A worm reducer has to hang under a steel deck with its output shaft level, 102 mm below the deck's underside. The reducer offers a 60 mm pilot, 3 mm long, and four M6 threads at 45° on a 75 mm circle. A crank with a 40 mm hub sits on the shaft; its hub begins 6 mm from the reducer's face and its 16 mm thick arm 20 mm from it. The crank must be stopped positively at two angles, where a pin of 12 mm, centred 46 mm from the shaft, would stand at 92° and 281°, counted anticlockwise from the horizontal as seen from the crank. Torque peaks at 60 N·m, and a jammed link pulls with 2.5 kN, 48 mm from the reducer's face. We build 300 a year.

I hang the reducer on one upright plate of S235, 14 mm thick and 110 mm wide, with a round lower end. The 60 mm bore takes the pilot and also lets the crank's hub sink in, which keeps the link close to the reducer.

The jam bends the plate about its thin side, with 2,500 N × 41 mm from mid-plate. Across the bore only 50 mm of width remains: over 50 × 14² / 6 = 1,633 mm³ that is 63 MPa, even if the reducer's case took no share.

Two reamed holes hold 12 mm dowels as crank stops. The crank's flank meets them with a lever of about 38 mm, so each takes 60 / 0.038 = 1.6 kN. Bore and stops are milled in one part, so the stop angles do not depend on assembly.

The M6 heads are counterbored, clear of the crank. The top edge has two M8 threads 80 mm apart and two dowel holes, so the deck needs no flange or weld here.

The model, in CadQuery:

```python
"""Reducer bracket, drawn lying flat: the origin is on the shaft's axis in the reducer's face, +Y points up to the deck and +Z to the crank."""

from math import acos, asin, atan2, cos, degrees, hypot, radians, sin
import cadquery as cq

PITCH = {4: 0.7, 5: 0.8, 6: 1.0, 8: 1.25, 10: 1.5, 12: 1.75, 16: 2.0}
TAP_DRILL = {4: 3.3, 5: 4.2, 6: 5.0, 8: 6.8, 10: 8.5, 16: 14.0}
CLEAR = {4: 4.5, 5: 5.5, 6: 6.6, 8: 9.0, 10: 11.0}
COUNTERBORE = {4: (8, 4.5), 6: (11, 7), 8: (15, 8.5)}
THREAD_DEPTH = {4: 13, 6: 16, 8: 18, 10: 22}  # of blind holes
LEAD_IN = 0.5
DOWEL_D = 6
DOWEL_HOLE = 13
DECK_Z = 444
FRAME_T = 12
PIVOT_Z = 615
TILT_END = 21.5
CRANK_Y, CRANK_Z, CRANK_R, ARM_R = -90, 330, 60, 150
LINK_L = 289  # from the crank to the arm of the cradle that it rocks; puts both dead centres at 23.9 degrees of the cradle's tilt
CRANK_STOP, CRANK_STOP_R = (12, 35), 46  # two dowels halt the crank over 20 degrees short of its dead centres
CRANK_HUB_R = 20
CRANK_EYE_R = 14
BRACKET_T = 14
BRACKET_W = 110
BRACKET_SCREWS = 80
BRACKET_DOWELS = 30
BRACKET_H, BRACKET_DROP = DECK_Z - FRAME_T - CRANK_Z, 8
REDUCER_PILOT = 60
REDUCER_PCD = 75


def crank_angle(tilt):
    """The crank's angle about +Z, from +X, that gives the cradle this tilt; y and z below run along the plate's X and Y."""
    y, z = -ARM_R * cos(radians(tilt)) - CRANK_Y, PIVOT_Z - CRANK_Z - ARM_R * sin(radians(tilt))
    reach = hypot(y, z)
    return degrees(atan2(z, y) + acos((CRANK_R**2 + reach**2 - LINK_L**2) / (2 * CRANK_R * reach)))


def crank_stop(side):
    """The centre of a stop pin that touches the crank's flank; side: 1 for the pin below the shaft, -1 for the one above."""
    flank = asin((CRANK_HUB_R + CRANK_STOP[0] / 2) / CRANK_STOP_R) - asin((CRANK_HUB_R - CRANK_EYE_R) / CRANK_R)
    angle = radians(crank_angle(side * TILT_END)) + side * flank
    return CRANK_STOP_R * cos(angle), CRANK_STOP_R * sin(angle)


CRANK_STOPS = [crank_stop(side) for side in (-1, 1)]

# A plate that hangs from its top edge and has a round end
piece = (
    cq.Workplane("XY")
    .moveTo(BRACKET_W / 2, -BRACKET_DROP)
    .lineTo(BRACKET_W / 2, BRACKET_H)
    .lineTo(-BRACKET_W / 2, BRACKET_H)
    .lineTo(-BRACKET_W / 2, -BRACKET_DROP)
    .threePointArc((0, -BRACKET_DROP - BRACKET_W / 2), (BRACKET_W / 2, -BRACKET_DROP))
    .close()
    .extrude(BRACKET_T)
)

# An H7 bore right through the origin, with a lead-in on both faces
piece = (
    piece.faces(">Z")
    .workplane(origin=(0, 0, 0))
    .hole(REDUCER_PILOT)
    .edges(cq.selectors.RadiusNthSelector(0))
    .chamfer(LEAD_IN)
)

# Crank stops, and the reducer's screws on their bolt circle
piece = (
    piece.faces(">Z")
    .workplane(origin=(0, 0, 0))
    .pushPoints(CRANK_STOPS)
    .hole(CRANK_STOP[0])
    .polarArray(REDUCER_PCD / 2, 45, 360, 4)
    .cboreHole(CLEAR[6], *COUNTERBORE[6])
)

# Tapped holes, drilled three pitches deeper than their thread, and dowel holes in the top edge
piece = (
    piece.faces(">Y")
    .workplane(origin=(0, BRACKET_H, BRACKET_T / 2))
    .rarray(BRACKET_SCREWS, 1, 2, 1)
    .hole(8, THREAD_DEPTH[8])
    .rarray(BRACKET_SCREWS, 1, 2, 1)
    .hole(TAP_DRILL[8], THREAD_DEPTH[8] + 3 * PITCH[8])
    .rarray(BRACKET_DOWELS, 1, 2, 1)
    .hole(DOWEL_D, DOWEL_HOLE)
)

result = piece
```
